- Purpose: join a robot's wrist reducer to its forearm, so that the whole wrist can be taken off in the field.
- Datum: the reducer's seating face; distances run rearward.
- Reducer: body 64 mm across, reaching 23 mm behind the datum; flange 82 mm across, with twelve M3 clearance holes on a 74 mm circle.
- Forearm: face at 17 mm, with a 76 mm bore 15 mm deep and sixteen M6 threads on a 94 mm circle. The mouth around it is 107 mm wide.
- Ahead of the datum, a turning flange has a lip of 94 mm inside diameter, 10 mm away. The forearm screws must come out of their threads yet stay trapped behind it.
- Loads: 50 N m bending at rest, 43 N m peak twist.
- Dry inside, shop dust outside.
- 1,000 pieces yearly.

Every surface that matters is round and on one axis, so this is a turned ring in 6061-T6 with two drilled circles.

A spigot 12 mm long centres it in the forearm. It leaves a 6 mm wall round the reducer's 64 mm bore. The flange is 105 mm across and 8 mm thick.

The captive screws set the nose. M6 × 20 screws through 8 mm of flange engage 12 mm of thread. With the flange's front 9 mm behind the datum, a head has 9 + 10 − 6 = 13 mm before it meets the lip. It leaves its thread and goes no further.

The nose is 82 mm across, like the reducer's flange, and clears the 10 mm screw heads by 1 mm. It carries the twelve M3 threads, 8 mm deep. At peak twist each takes 43 / (12 × 0.037) ≈ 97 N, which friction under the heads carries.

The model, in build123d:

```python
"""Wrist root housing."""

import math
from typing import NamedTuple
from build123d import *

LEAD_IN = 0.5
PLAY = 0.02  # comes off every spigot and shaft that slides into its seat; the seats are gauged to H7
PITCH = {3: 0.5, 4: 0.7, 5: 0.8, 6: 1, 8: 1.25, 10: 1.5, 12: 1.75, 14: 1.5, 16: 1, 17: 1, 18: 1, 23: 1, 30: 1.5}
CLEAR = {3: 3.4, 4: 4.5, 5: 5.5, 6: 6.6, 8: 9, 10: 11, 16: 18}


class Cut(NamedTuple):
    """A machined feature. It is cut from `side`, starts at `level` on that axis and stands at the points `at` on the other two."""
    kind: str  # face, pocket, round, spot (a round that is drilled flat), seat (a round that fits), bore (a deep seat, drilled flat and reamed), spigot, drill, tap, ream or notch
    side: str
    level: float
    at: tuple
    size: object  # a diameter; width, height and corner radius; or a notch's length and direction
    depth: float = 0
    over: float = 0  # metal that stands above the level
    core: float = 0  # diameter that is open already
    island: float = 0  # diameter that is left standing


class Reducer(NamedTuple):
    """Heights run from the output face toward the input."""
    flange: float
    body: float
    output: float
    case_from: float
    flange_from: float
    seat: float
    length: float
    circle: float
    screws: int
    screw: int
    out_circle: float
    out_screws: int
    out_screw: int
    out_depth: float
    shaft: float


def circle(diameter, count, start=0, about=(0, 0)):
    """Points evenly spaced on a bolt circle."""
    return tuple(radial(diameter / 2, start + 360 * k / count, about) for k in range(count))


def radial(radius, angle, about=(0, 0)):
    return about[0] + radius * math.cos(math.radians(angle)), about[1] + radius * math.sin(math.radians(angle))


def grid(width, height, about=(0, 0)):
    """The corners of a rectangle, or the two ends of a line."""
    return tuple(dict.fromkeys((about[0] + i * width / 2, about[1] + j * height / 2) for i, j in ((-1, -1), (1, -1), (1, 1), (-1, 1))))


ROLL_GEAR = Reducer(82, 64, 54, 3, 10, 17, 40, 74, 12, 3, 42, 8, 4, 8, 25)
SHIM = 0.5
ROOT_D, ROOT_SPIGOT, ROOT_FLANGE, ROOT_LENGTH, ROOT_CIRCLE = 105, 76, 8, 29, 94
ROOT_NOSE = 9


def on(side, level=0, at=(0, 0), turn=0):
    """The place at `level` on an axis, with z pointing out of that side; `at` lies on the other two axes."""
    k = "XYZ".index(side[1])
    origin, normal = list(at), [0, 0, 0]
    origin.insert(k, level)
    normal[k] = int(side[0] + "1")
    return Plane(origin, x_dir=(0, 1, 0) if k == 0 else (1, 0, 0), z_dir=normal).location * Rot(0, 0, turn)


def mouths(cut, lift=0):
    """The places of a feature's holes, `lift` above their mouths."""
    return [on(cut.side, cut.level, at) * Pos(0, 0, lift) for at in cut.at]


def holes(frame, cut, lift=0):
    return [frame * place for place in mouths(cut, lift)]


def outline(corners):
    """A polygon; a third number rounds that corner."""
    with BuildSketch() as sketch:
        area = sum(a[0] * b[1] - a[1] * b[0] for a, b in zip(corners, [*corners[1:], corners[0]]))
        Polygon(*[c[:2] for c in (corners if area > 0 else corners[::-1])], align=None)
        for x, y, radius in (c for c in corners if len(c) > 2):
            fillet(sketch.vertices().sort_by_distance((x, y, 0))[0], radius)
    return sketch.sketch


def oblong(width, height, radius=0):
    with BuildSketch() as sketch:
        if 2 * radius >= min(width, height):
            SlotOverall(max(width, height), min(width, height), rotation=90 * (height > width))
        elif radius:
            RectangleRounded(width, height, radius)
        else:
            Rectangle(width, height)
    return sketch.sketch


def revolved(profile, place=Location(), mode=Mode.ADD):
    """Revolves corners given as diameter, height and perhaps a radius."""
    section = place * Plane.XZ.location * outline([(c[0] / 2, *c[1:]) for c in profile])
    return revolve(section.faces(), Axis.Z.located(place), mode=mode)


def disc(diameter, start, end, place=Location(), bore=0, mode=Mode.ADD):
    return revolved([(bore, start), (diameter, start), (diameter, end), (bore, end)], place, mode)


def pad(place, size, height, draft=0, mode=Mode.ADD):
    """Extrudes a rectangle of width, height and corner radius."""
    return extrude(place * oblong(*size), height, taper=draft, mode=mode)


def stepped(start, steps, edge=LEAD_IN, bore=False):
    """The line of a shaft or bore from its steps (diameter, end), with each outer corner chamfered but those of its lowest shoulders."""
    way, line = -1 if bore else 1, []
    for k, (d, end) in enumerate(steps):
        rises = (way * (d - steps[j][0]) if 0 <= j < len(steps) else math.inf for j in (k - 1, k + 1))
        before, after = (min(edge, rise / 4) if rise >= 1.5 else 0 for rise in rises)
        line += [(d - 2 * way * before, start), (d, start + before)] if before > 0 else [(d, start)]
        line += [(d, end - after), (d - 2 * way * after, end)] if after > 0 else [(d, end)]
        start = end
    return line


def turned(outside, inside=None, place=Location()):
    revolved([*outside, *(inside[::-1] if inside else [(0, outside[-1][1]), (0, outside[0][1])])], place)


def drilled_depth(cut):
    """How deep the drill's full diameter goes."""
    return cut.depth + (2.5 * PITCH[cut.size] if cut.kind == "tap" else {"ream": 1, "bore": SHIM}.get(cut.kind, 0))


def drill_size(cut):
    if cut.kind == "tap":
        return round(cut.size - PITCH[cut.size] + 0.01, 1)
    return round(cut.size) - (0.2 if cut.size <= 13 else 0.5) if cut.kind in ("ream", "bore") else cut.size


def cutter(cut):
    """What one hole, seat, pocket or facing cut takes away, below z = 0."""
    d, top, floor = cut.size, cut.over, -cut.depth
    with BuildPart() as room:
        if cut.kind in ("face", "pocket"):
            pad(Pos(0, 0, floor), d, top - floor)
        elif cut.kind == "notch":
            along = Rot(0, 0, d[1])
            extrude(along * Plane.YZ.location * outline([(-cut.depth, 0), (0, floor), (cut.depth, 0)]), d[0] / 2, both=True)
            for end in grid(d[0], 0):
                revolved([(0, floor), (2 * cut.depth, 0), (0, 0)], along * Pos(end) * Rot(0, 0, 90))
        elif cut.kind in ("round", "spot"):
            disc(d, floor, top, bore=cut.island)
        elif cut.kind == "bore":  # a shim fills the end that the reamer leaves
            revolved([(0, -drilled_depth(cut)), (drill_size(cut), -drilled_depth(cut)), (drill_size(cut), floor), (d, floor), (d, top), (0, top)])
        elif cut.kind == "seat":
            revolved([(0, floor), (d, floor), (d, -LEAD_IN), (d + 2 * LEAD_IN, 0), (0, 0)])
        elif cut.kind == "spigot":
            revolved([(cut.island, floor), (d, floor), (d, 0), (cut.island - 2 * LEAD_IN, 0), (cut.island, -LEAD_IN)])
        else:
            core, end = drill_size(cut), -drilled_depth(cut)
            pilot = [(core, end), (core, floor)] if core < d else []
            revolved([(0, end - core / 2 * math.tan(math.radians(20))), *pilot, (d, floor), (d, top), (0, top)])
    return room.part


def machine(cuts, tilt=(0, 0, 0)):
    """Makes the cuts on a piece that is turned by `tilt` for them."""
    for cut in cuts.values():
        tool = cutter(cut)
        with Locations(*holes(Rot(*tilt).inverse(), cut)):
            add(tool, mode=Mode.SUBTRACT)


class Turned(NamedTuple):
    outside: list
    inside: list = None
    cuts: dict = {}


ROOT_HOUSING = Turned(stepped(0, [(ROLL_GEAR.flange, ROOT_NOSE), (ROOT_D, ROOT_NOSE + ROOT_FLANGE), (ROOT_SPIGOT - PLAY, ROOT_LENGTH)]),
                      stepped(0, [(ROLL_GEAR.body, ROOT_LENGTH)], bore=True), {
    "arm screw holes": Cut("drill", "-Z", ROOT_NOSE, circle(ROOT_CIRCLE, 16), CLEAR[6], ROOT_FLANGE + 1),
    "reducer threads": Cut("tap", "-Z", 0, circle(ROLL_GEAR.circle, ROLL_GEAR.screws, 15), 3, 8)})
piece = ROOT_HOUSING

with BuildPart() as part:
    turned(piece.outside, piece.inside)
    machine(piece.cuts)

result = part.part
```
